This cover closes the left side of a spraying helicopter, from a sliding hood that ends 152 mm ahead of the mast, 189 mm wide there, to 1,358 mm behind it, and meets a right half on the centre plane through rubber strips. In mm aft of the mast, left of centre and above ground, M4 posts end at (−60, 83.4, 432), (108, 83.4, 466), (345, 53.4, 462), (733, 36.9, 457), (1150, 32.1, 457) and (1319, 30.4, 457), the last three shifting 3 mm lengthwise. It clears the rotor controls above 615, 10 mm tank pins at x = ±120, z = 403, a 40 mm aerial on top at 733, struts below at 881 and 1226, a fin stem at 1315 to 1333 and the tail shaft and lever at 1223 to 1289, stays within 99 mm of centre beside the tank, stops above the tank's bridge at z = 247, a 16 mm leg that crosses at x = 173, z = 293, and a 20 mm high arming switch at x = 208, z = 307, lets warm air out, and is needed 300 times a year in sun and spray.

A shell 1.5 m long at 300 a year suits a forming tool, not an injection mould. I form it in ASA, which stands sun, to a 0.8 mm wall, then rout the openings and paint it. Splitting on the centre plane with 3° of draft lets the half lift straight off.

The front 16 mm lies under the hood and is set in 1.5 mm, so the hood's 0.8 mm wall slides over it with 0.7 mm to spare. The hood's edge stands 1.5 mm proud of the skin, which rises flush over the next 60 mm.

The skin stands outside the three front posts, so it dips to flat seats there, 86 and 56 mm from the centre. Each fixing has an 8 mm hole for a rubber grommet; the three on the tail are slots 14 mm long, which follow the shift.

The pins pass 14 mm holes. The lower edge runs at 304, and at 330 over the leg and the switch. Four slanted gills behind the drive let air out, and a window bares the tail shaft and lever. The seam edge stops 0.4 mm short of centre for the strip's web.

The part in build123d (millimetres):

```python
"""Left fairing. x runs aft from the mast, y to the right, so that this half lies at negative y, and z up from the ground."""

import functools
import math
from bisect import bisect
from itertools import accumulate
from build123d import *

SKIN, SEAM, STRIP_SEAM = 0.8, 0.09, 0.4  # wall, half the hood's bond line, and half the web of the fairing's seam strips
DRAFT = 3
FUSELAGE = [  # x, half width, keel, crown, height of the widest line, fullness below and above it
    (-592, 7, 351, 369, 358, 2, 2), (-588, 15, 345, 383, 358, 2, 2), (-578, 26, 336, 402, 358, 2, 2),
    (-542, 47, 311, 436, 356, 2, 2.1), (-475, 68, 271, 486, 352, 2.1, 2.2), (-400, 81, 245, 529, 350, 2.3, 2.3),
    (-317, 89, 231, 563, 352, 2.4, 2.5), (-260, 92, 224, 580, 358, 2.5, 2.6), (-190, 94, 217, 592, 370, 2.6, 2.7),
    (-110, 95, 214, 595, 385, 2.6, 2.8), (0, 95, 226, 590, 405, 2.6, 2.9), (112, 91, 256, 576, 415, 2.7, 2.6),
    (170, 85, 277, 561, 418, 2.7, 2.4), (257, 74, 309, 541, 424, 2.7, 2.3), (365, 60, 342, 521, 434, 2.5, 2.2),
    (474, 50, 368, 513, 442, 2.3, 2.2), (581, 44, 389, 509, 448, 2.2, 2.2), (710, 40, 406, 505, 453, 2.2, 2.2),
    (881, 37, 417, 500, 456, 2.2, 2.2), (1092, 35, 418, 495, 456, 2.2, 2.2), (1300, 34, 420, 489, 455, 2.3, 2.3),
    (1328, 32, 422, 487, 455, 2.2, 2.2), (1346, 24, 431, 479, 455, 2, 2), (1354, 15, 440, 470, 455, 2, 2), (1358, 6, 449, 461, 455, 2, 2)]
NOSE_X, END_X = FUSELAGE[0][0], FUSELAGE[-1][0]
RIB_SPACING = [(NOSE_X, 1), (-450, 3), (-150, 2), (130, 2), (500, 7), (1000, 7), (1300, 1.5), (END_X, 1)]  # x, share
HUMP = [(-228, 0), (-192, 5), (-160, 0), (-125, 0), (-108, 2), (-82, 18), (-50, 31), (0, 41), (50, 36), (82, 23), (112, 2), (130, 0)]  # x, rise of the crown
HUMP_HALF, HUMP_TOP = 82, 615
HOOD_END, LAP, LAP_STEP = -152, 16, 1.5  # the hood slides over the fairing
CHEEK = [(-352, 72, 330, 10, 18), (-280, 72, 323, 25, 48), (-194, 72, 320, 32, 58)]  # x, y and z of its middle, half width, half height
BROW = [(2, 66, 522, 24, 19), (75, 64, 514, 21, 16), (150, 60, 498, 9, 7)]
GILLS = [((187, 381), 48), ((226, 400), 42), ((263, 418), 36), ((299, 436), 30)]  # middle, length
GILL_W, GILL_LEAN = 16, 25
HEM = [(-180, 304), (120, 304), (150, 330), (290, 334), (322, 322)]  # lower edge of the fairing
TAIL_WINDOW = [(1198, 431), (1263, 431), (1263, 445), (1293, 445), (1293, 478), (1263, 478), (1263, 486), (1198, 486)]
CASE_WINDOW = ((1236, 448), 52, 38)  # right side
HOOD_POST, FAIRING_POSTS, REAR_POST = (-238, 396), [(-60, 432), (108, 466)], (345, 462)
SEAT_Y, REAR_SEAT_Y = 86, 56  # floors of the dimples round the grommets
GROMMET = (8, 6, 12, 1.8)
GROMMET_SLOT = 14  # the grommets on the tail follow the tube when its belt is tensioned, and let the skin grow
FIN_STEM = (1315, 1333)
CONE_X = 1319
DECK = 12
MAIN_Z = 399
TAIL_Z = 457
AERIAL_X, REST_X, RING_X = 733, 881, 1150
AERIAL_D, AERIAL_Z = 40, 498
GUARD = [(1226, 427), (1226, 373), (1380, 217)]
PIN_LUG = 16
PIN_X = 120
PIN_Z = MAIN_Z + DECK - PIN_LUG / 2
PIN_HOLE = 14
X, Y, Z = Vector(1, 0, 0), Vector(0, 1, 0), Vector(0, 0, 1)


def rounded(points, radius):
    """A polygon with round corners: one radius for all, or one for each."""
    face = Face(Wire.make_polygon(points))
    if face.normal_at().Z < 0:
        face = Face(Wire.make_polygon(points[::-1]))
    for point, r in zip(points, radius if isinstance(radius, list) else [radius] * len(points)):
        if r:
            face = face.fillet_2d(r, [face.vertices().sort_by_distance((*point, 0))[0]])
    return face


def prism(face, plane, start, end, mode=Mode.ADD):
    """A face laid on a plane and extruded between two heights over it."""
    extrude(plane.offset(start) * face, amount=end - start, dir=plane.z_dir, mode=mode)


def oblong(x0, x1, y0, y1, radius=0):
    return rounded([(x0, y0), (x1, y0), (x1, y1), (x0, y1)], radius)


def polar(r, angle, z=0):
    return r * math.cos(math.radians(angle)), r * math.sin(math.radians(angle)), z


def through(rows, x):
    """The row at x, on a smooth curve through the rows that never overshoots them."""
    x = min(max(x, rows[0][0]), rows[-1][0])
    k = min(bisect([r[0] for r in rows], x), len(rows) - 1) - 1
    h = rows[k + 1][0] - rows[k][0]
    t, out = (x - rows[k][0]) / h, []
    for c in range(1, len(rows[0])):
        before, here, after = ((rows[i + 1][c] - rows[i][c]) / (rows[i + 1][0] - rows[i][0]) for i in (max(k - 1, 0), k, min(k + 1, len(rows) - 2)))
        p, q = (2 * here * r / (here + r) if here * r > 0 else 0 for r in (before, after))
        out.append((1 + 2 * t) * (1 - t) ** 2 * rows[k][c] + t * (1 - t) ** 2 * h * p + t * t * (3 - 2 * t) * rows[k + 1][c] + t * t * (t - 1) * h * q)
    return out


@functools.cache
def girth(x, count=20):
    """Evenly spaced points from keel to crown round the left side of the fuselage."""
    half, keel, crown, mid, below, above = through(FUSELAGE, x)
    hump, fine = through(HUMP, x)[0], []
    for k in range(-200, 201):
        turn, (high, n) = k * math.pi / 400, (crown - mid, above) if k > 0 else (keel - mid, below)
        y = half * math.cos(turn) ** (2 / n) if abs(k) < 200 else 0
        z = mid + (high - math.copysign(y * math.tan(math.radians(DRAFT)), high)) * abs(math.sin(turn)) ** (2 / n)
        fine.append(complex(-y, z + (k > 0) * hump * max(1 - (y / HUMP_HALF) ** 6, 0) ** 3))
    run = [0, *accumulate(abs(b - a) for a, b in zip(fine, fine[1:]))]
    spots = [(bisect(run, s := run[-1] * k / count) - 1, s) for k in range(1, count)]
    even = [fine[0], *(fine[i] + (fine[i + 1] - fine[i]) * (s - run[i]) / (run[i + 1] - run[i]) for i, s in spots), fine[-1]]
    return [Vector(x, p.real, p.imag) for p in even]


def rib(x, inset, past):
    """The left half section at x, inset from the skin; its ends reach past the centre plane."""
    points, moved = girth(x), []
    for k, (p, a, b) in enumerate(zip(points, girth(x - 0.5), girth(x + 0.5))):
        end = k in (0, len(points) - 1)
        inward = (-Z if k else Z) if end else (points[k + 1] - points[k - 1]).normalized().cross(X)
        moved.append(p + inward * inset * math.hypot(1, (b - a).dot(inward)) + Y * past * end)
    return Wire([Edge.make_spline(moved, parameters=list(range(len(moved)))), Edge.make_line(moved[-1], moved[0])])


def hull(start, end, count, inset, past):
    """The left half of the fuselage, lofted through ribs that stand closer where it turns."""
    xs = [start + (end - start) * k / 1000 for k in range(1001)]
    rows = [(x, *through(FUSELAGE, x)[1:3]) for x in xs]
    run = [0, *accumulate(math.hypot(q[0] - p[0], (q[2] - q[1] - p[2] + p[1]) / 2) / through(RIB_SPACING, p[0])[0] for p, q in zip(rows, rows[1:]))]
    stations = [through(list(zip(run, xs)), run[-1] * k / count)[0] for k in range(count + 1)]
    return Solid.make_loft([rib(x, inset(x), past) for x in stations])


def blister(rows, wall):
    """A closed bulge on the left side; its blunt end leans for draft."""
    way = 1 if rows[-1][3] > rows[0][3] else -1
    across = Vector(polar(1, 90 - 14 * way))
    scoop = Solid.make_loft([Wire.make_ellipse(h - wall, w - wall, Plane((x - way * wall, -y, z), Z, across.cross(Z))) for x, y, z, w, h in rows])
    return scoop.fillet(5 - wall, scoop.faces().filter_by(GeomType.PLANE).sort_by(SortBy.AREA)[-1].edges())


def dimple(form, at, seat, wall):
    foot, floor = 10.5 + 0.3 * wall, Vector(at[0], wall - seat, at[1])
    section = rounded([(0, 0), (foot, 0), (foot + 24, -16), (0, -16)], [0, 12 + wall, 0, 0])
    revolve(Pos(floor) * section, Axis(floor, Y), mode=Mode.SUBTRACT)
    fillet([e for e in form.edges().filter_by(GeomType.BSPLINE) if (e.center() - floor).length < foot + 20], 10 - wall)


def hood_form(wall=0, over=0):
    """The hood's outside, or with a wall the face that lies on the forming tool."""
    with BuildPart() as form:
        add(hull(NOSE_X + wall, HOOD_END + over, 32, lambda x: wall, wall / 2))
        add(blister(CHEEK, wall))
        dimple(form, HOOD_POST, SEAT_Y, wall)
    return form.part


def lap_inset(x):
    return through([(HOOD_END - 50, LAP_STEP), (HOOD_END, LAP_STEP), (HOOD_END + 60, 0), (0, 0)], x)[0]


def fairing_form(wall=0, over=0):
    with BuildPart() as form:
        add(hull(HOOD_END - LAP - over, END_X - wall, 72, lambda x: wall + lap_inset(x), wall / 2))
        add(blister(BROW, wall))
        for post in FAIRING_POSTS:
            dimple(form, post, SEAT_Y, wall)
        dimple(form, REAR_POST, REAR_SEAT_Y, wall)
    return form.part


def fairing_openings(left):
    with BuildSketch() as openings:
        add(rounded([*HEM, (HEM[-1][0], 180), (HEM[0][0], 180)], [0, 20, 20, 30, 0, 0, 0]))
        add(oblong(-100, 100, HUMP_TOP, HUMP_TOP + 40))  # round the mast
        for middle, length in GILLS:
            with Locations(middle):
                RectangleRounded(GILL_W, length, 4, rotation=GILL_LEAN)
        with Locations(*FAIRING_POSTS, REAR_POST):
            Circle(GROMMET[0] / 2)
        with Locations(*[(x, TAIL_Z) for x in (AERIAL_X, RING_X, CONE_X)]):
            SlotOverall(GROMMET_SLOT, GROMMET[0])
        with Locations((-PIN_X, PIN_Z), (PIN_X, PIN_Z)):
            Circle(PIN_HOLE / 2)
        add(oblong(AERIAL_X - AERIAL_D / 2 - 3, AERIAL_X + AERIAL_D / 2 + 3, AERIAL_Z - 1, AERIAL_Z + 25, 4))
        add(oblong(FIN_STEM[0] - 4, FIN_STEM[1] + 4, 483, 505, 3.5))
        add(oblong(GUARD[0][0] - 12, GUARD[0][0] + 12, 400, 422.5, 3.5))
        add(oblong(REST_X - 8, REST_X + 8, 400, 419.5, 3.5))
        if left:
            add(rounded(TAIL_WINDOW, [16, 8, 4, 8, 8, 3.5, 3.5, 16]))
        else:
            with Locations(CASE_WINDOW[0]):
                RectangleRounded(*CASE_WINDOW[1:], 14)
    return openings.sketch


@functools.cache
def formed(form):
    with BuildPart() as shell:
        add(form())
        add(form(SKIN, 1), mode=Mode.SUBTRACT)
        split(bisect_by=Plane.XZ.offset(SEAM if form is hood_form else STRIP_SEAM))
    return shell.part


form = fairing_form
openings = fairing_openings(True)
left = True

with BuildPart() as shell:
    add(formed(form))
    prism(openings, Plane.XZ, -5, 120, Mode.SUBTRACT)
    if not left:
        mirror(about=Plane.XZ, mode=Mode.REPLACE)

result = shell.part
```
